- The service part of a cabinet filter fan: catches room dust to class G3 and is renewed by hand from the front.
- Pocket: 112.8 mm square at the mouth, 112.4 at the floor; four pads on the side walls stand in by 0.7 mm and a rib on the lower wall by 1.2 mm. Heights below count from the floor, positions from the centre. Four catches for the grille, at ±46 on the side walls and about 13 mm height, leave 111 mm between them.
- The floor has an outlet of 104 × 96 mm with 26 mm corner radii, crossed by a grid.
- Four closed troughs rise 21 mm from the floor: 15.5 mm wide, at ±19.5 along the top and bottom walls, reaching in to 50 mm from the centre.
- The grille's skirt presses the top and side edges at 10 mm height, and three upright stays press the middle at 11 mm, from top to bottom.
- Air: 50 m³/h, at most 35 Pa when clean.
- 40,000 a year for new units, plus spares.

Over the outlet's roughly 9,400 mm² the air moves at 0.0139/0.0094 = 1.5 m/s. A lofted polyolefin felt of class G3 and 200 g/m² loses about 30 Pa there, inside the 35 Pa allowed.

The mat is 12 mm thick, so the skirt squeezes its top and side edges by 2 mm and the stays squeeze its middle by 1 mm. That holds it on the grid over its whole height.

At 112 mm square with 3 mm corners it goes into the pocket by hand, and its soft edge gives way at the catches, the pads and the rib. Four notches, 14.5 mm wide and starting 50.5 mm from the centre, go over the troughs. They are slightly narrower than the troughs, so the soft edge closes on them.

A steel-rule die cuts outline and notches in one stroke from the roll. The notches have round corners, which suit the rule and do not start tears.

CAD program (CadQuery, mm):

```python
"""Filter mat."""

import cadquery as cq

OUTER_R = 2
ROOT_R = 0.5
SLIT = 1
FRONT = 130
CLIP_AT = 19.5
CLIP_W = 11
TROUGH_FLOOR = 51
MAT, MAT_R = 112, 3
MAT_T = 12
TROUGH_W = CLIP_W + 2.5 * SLIT
MAT_NOTCH_W, MAT_NOTCH_Y, MAT_NOTCH_R = TROUGH_W + SLIT, TROUGH_FLOOR - ROOT_R, OUTER_R  # a little tight on the troughs

notches = (
    cq.Workplane("XY")
    .rarray(2 * CLIP_AT, MAT_NOTCH_Y + FRONT / 2, 2, 2)
    .rect(MAT_NOTCH_W, FRONT / 2 - MAT_NOTCH_Y)
    .extrude(MAT_T)
    .edges("|Z")
    .fillet(MAT_NOTCH_R)
)

mat = (
    cq.Workplane("XY")
    .rect(MAT, MAT)
    .extrude(MAT_T)
    .edges("|Z")
    .fillet(MAT_R)
    .cut(notches)
)

result = mat
```
